- The roof of a quadcopter's electronics bay, and the seat of its battery.
- Positions in mm from the middle of the frame, nose toward +y.
- Eight M3 standoffs carry it, at (±10.8, 93.5), (±13, ±40.5) and (±9.5, -93.5). Screw heads on top are 5.5 mm across.
- Two upright camera plates enter from below at (±10.8, 87.2). Their tabs are 5.4 mm long, 2.5 mm thick and 2 mm high, and mustn't stand out on top.
- The battery weighs 6.5 N, lies along the plate and is held by straps.
- 500 are needed a year, for outdoor use with hard landings. Mass counts, and so does the price of a spare.

The longest span is 81 mm, between the middle standoffs. With the whole battery at its centre, 6.5 × 81 / 4 = 132 N mm. A 2 mm plate with 17.4 mm of net width sees 11 MPa there, which 3K twill carbon-epoxy carries easily at rest. A hard landing at 20 g makes that about 230 MPa, still under half of the roughly 500 MPa that such sheet bears in bending; phenolic laminate would break. Two millimetres also matches the tabs, so they end flush.

The plate is routed. It is about 196 mm long and 35 mm at its widest, with the width stepped out near the middle standoffs. Fourteen windows in two rows lighten it and leave a rib down the centre line and a rail along each edge.

Both camera slots measure 5.6 × 2.7 mm, 0.2 mm over the tabs. Their corners are drilled out, and a lead-in on the underside helps both tabs find their slots as the plate comes down.

The part in CadQuery (millimetres):

```python
"""Top plate. Built as it is cut, with its underside up."""

import cadquery as cq

TOP_T = 2
CAMERA_PLATE_T = 2.5
NOSE_POST, MID_POST, TAIL_POST = (10.8, 93.5), (13, 40.5), (9.5, -93.5)
M3_CLEAR = 3.2
LEAD_IN = 0.4  # at the mouths of the tab slots
CAMERA_GAP = 19.1  # micro camera, 19 wide, M2
TOP_EDGE = [(4.3, -90.7, 1.5), (5.3, -97.7, 1.2), (7.6, -98.6, 1.5), (12.3, -96.7, 1.2), (16.5, -77.5, 2), (14.4, -73.5, 2), (14.4, -51.3, 2),
            (17.5, -47.7, 2), (17.5, -32.8, 2), (15, -30.2, 2), (15, 31.3, 2), (17.5, 33.9, 2), (17.5, 47.2, 2), (14.4, 50.8, 2),
            (14.4, 96.3, 1.5), (9, 97.5, 1.5), (5, 88, 1.5)]
TOP_NOTCH = (0, -88.4, 1.5)
WINDOW_IN, WINDOW_OUT, WINDOW_R = 3.2, 9.5, 1.5
TOP_WINDOWS = [[(WINDOW_IN, 70.8), (8.5, 66.2), (8.5, 76.3), (WINDOW_IN, 81.2)],
               [(WINDOW_IN, 41.8), (WINDOW_OUT, 46.3), (WINDOW_OUT, 53), (WINDOW_IN, 59.5)],
               [(WINDOW_IN, 19.5), (WINDOW_OUT, 14.3), (WINDOW_OUT, 32.7), (WINDOW_IN, 28)],
               [(WINDOW_IN, -3.4), (WINDOW_OUT, -8.7), (WINDOW_OUT, 3.4), (WINDOW_IN, 8.7)],
               [(WINDOW_IN, -34.7), (WINDOW_OUT, -29.3), (WINDOW_OUT, -20.5), (WINDOW_IN, -14.8)],
               [(WINDOW_IN, -60), (WINDOW_OUT, -65.8), (WINDOW_OUT, -46.6), (WINDOW_IN, -52.3)],
               [(WINDOW_IN, -86.2), (7.3, -86.2), (9, -75.5), (WINDOW_IN, -69.5)]]
TAB_Y = 87.2
TAB_L = 5.4
TAB_PLAY = 0.2
RELIEF_D = 1.4
CAMERA_X = (CAMERA_GAP + CAMERA_PLATE_T) / 2
CORNERS = {"front right": (1, 1), "front left": (-1, 1), "rear left": (-1, -1), "rear right": (1, -1)}
SLOT_W, SLOT_L = CAMERA_PLATE_T + TAB_PLAY, TAB_L + TAB_PLAY


def pair(x, y):
    return [(x, y), (-x, y)]


def four(x, y):
    return [(sx * x, sy * y) for sx, sy in CORNERS.values()]


def left_of(corners):
    return [(-x, y, r) for x, y, r in reversed(corners)]


NOSE_POSTS, MID_POSTS, TAIL_POSTS = pair(*NOSE_POST), four(*MID_POST), pair(*TAIL_POST)
POSTS = NOSE_POSTS + MID_POSTS + TAIL_POSTS
TABS = pair(CAMERA_X, TAB_Y)
RELIEFS = [(x + dx, y + dy) for x, y in TABS
           for dx, dy in four((SLOT_W - RELIEF_D / 4) / 2, (SLOT_L - RELIEF_D / 2) / 2)]


def rounded(corners):
    """A plate through corners, each with its radius."""
    body = cq.Workplane("XY").polyline([c[:2] for c in corners]).close().extrude(TOP_T)
    for x, y, radius in corners:
        corner = cq.selectors.NearestToPointSelector((x, y, TOP_T / 2))
        body = body.edges("|Z").edges(corner).fillet(radius)
    return body


def tab_slots():
    """Both slots for the camera plates' tabs, with drilled corners."""
    return (
        cq.Workplane("XY")
        .pushPoints(TABS).rect(SLOT_W, SLOT_L).extrude(TOP_T)
        .pushPoints(RELIEFS).circle(RELIEF_D / 2).extrude(TOP_T)
    )


def tab_mouths():
    """The slots' lead-ins."""
    return (
        cq.Workplane("XY", origin=(0, 0, TOP_T))
        .pushPoints(TABS)
        .slot2D(SLOT_L + 2 * LEAD_IN, SLOT_W + 2 * LEAD_IN, 90)
        .extrude(-2 * LEAD_IN, taper=45)
    )


plate = rounded([TOP_NOTCH] + TOP_EDGE + left_of(TOP_EDGE))
for corners in TOP_WINDOWS:
    window = cq.Workplane("XY").polyline(corners).close().extrude(TOP_T).edges("|Z").fillet(WINDOW_R)
    plate = plate.cut(window).cut(window.mirror("YZ"))
plate = plate.cut(tab_slots()).cut(tab_mouths())
posts = cq.Workplane("XY").pushPoints(POSTS).circle(M3_CLEAR / 2).extrude(TOP_T)
plate = plate.cut(posts)

result = plate
```
